We need a finger-turned nut that sets the force of a compression spring in a guitar accessory, 1,500 a year. It runs on an M4 × 0.7 rod along the spring's axis and must stay where it is set.

Lengths are from the spring's fixed end. The spring is 9.5 mm outside and 7.1 mm inside, 27.5 mm long when free, 12 mm when solid, with a rate of 4.6 N/mm. The nut pushes on its free end and has to keep it centred. A sleeve, 6.43 mm across, stands inside the spring with its end at 15 mm at rest; in use it travels with the rod and your nut. The nut must reach 35 N, then stop against that sleeve with at least 7 mm left before the coils close.

There is a floor 5.5 mm below the axis and a wall at 37 mm. The rod is fixed in a plunger, 6.43 mm across, which runs through that wall; its near end stands at 32.5 mm at rest and backs the nut. The spring can load the nut to 72 N when the coils close. Expect sweaty fingers.

Reaching 35 N means shortening the spring to 19.9 mm. Keeping 7 mm in hand means stopping no shorter than 19 mm. With the sleeve's end at 15 mm, the nut needs a spigot between 4 and 4.9 mm long, so I make it 4.5 mm. At 6.43 mm across, it also centres the spring's 7.1 mm bore.

The head is 10 mm across, which clears the floor by 0.5 mm, and 5.5 mm long for the fingers. Backed against the plunger, it holds the spring at 27 mm, so that 2.3 N is left to keep the coils from going slack. I turn the nut from straight-knurled brass rod, so the grip of 32 teeth comes with the stock and runs out in 0.5 mm chamfers. Brass also stands up to sweat.

The M4 thread runs right through, 10 mm in all. Its shallow lead angle makes it self-locking under the spring's load. Thread, spigot and spring seat are cut in one chucking, so the spring sits square.

The part in FreeCAD (millimetres):

```python
"""Preload nut. The spring seat is at z = 0, and the spigot points along +z, towards the spring's fixed end."""

import math

import FreeCAD as App
import Part
from FreeCAD import Vector

BORE_D = 6.5
ROD_D = 4
GUIDE_PLAY = 0.07  # least play of plunger and sleeve in their 6.5 mm guides
SLIDE_D, EDGE = BORE_D - GUIDE_PLAY, 0.3  # plunger, sleeve and spigot
HEAD_D, HEAD_L, HEAD_CHAMFER = 10, 5.5, 0.5
ROOT_R = 0.4  # where the spigot meets the head
KNURL_TEETH, KNURL_DEPTH = 32, 0.3  # straight knurl, 1 mm pitch
SPIGOT_L = 4.5
sleeve_l = SPIGOT_L

head_r, slide_r, rod_r = HEAD_D / 2, SLIDE_D / 2, ROD_D / 2
outline = Part.makePolygon([
    Vector(slide_r, 0, ROOT_R),
    Vector(slide_r, 0, sleeve_l - EDGE),
    Vector(slide_r - EDGE, 0, sleeve_l),
    Vector(rod_r + EDGE, 0, sleeve_l),
    Vector(rod_r, 0, sleeve_l - EDGE),
    Vector(rod_r, 0, -HEAD_L + EDGE),
    Vector(rod_r + EDGE, 0, -HEAD_L),
    Vector(head_r - HEAD_CHAMFER, 0, -HEAD_L),
    Vector(head_r, 0, -HEAD_L + HEAD_CHAMFER),
    Vector(head_r, 0, -HEAD_CHAMFER),
    Vector(head_r - HEAD_CHAMFER, 0, 0),
    Vector(slide_r + ROOT_R, 0, 0),
])
root_mid = ROOT_R * (1 - math.sqrt(0.5))
root = Part.Arc(
    Vector(slide_r + ROOT_R, 0, 0),
    Vector(slide_r + root_mid, 0, root_mid),
    Vector(slide_r, 0, ROOT_R),
).toShape()
profile = Part.Face(Part.Wire(outline.Edges + [root]))
nut = profile.revolve(Vector(0, 0, 0), Vector(0, 0, 1), 360)

groove = Part.Face(Part.makePolygon([
    Vector(head_r + KNURL_DEPTH, 0, 0),
    Vector(head_r, KNURL_DEPTH, 0),
    Vector(head_r - KNURL_DEPTH, 0, 0),
    Vector(head_r, -KNURL_DEPTH, 0),
    Vector(head_r + KNURL_DEPTH, 0, 0),
])).extrude(Vector(0, 0, -HEAD_L))
knurl = [
    groove.rotated(Vector(0, 0, 0), Vector(0, 0, 1), i * 360 / KNURL_TEETH)
    for i in range(KNURL_TEETH)
]

result = nut.cut(knurl)
Part.show(result)
```
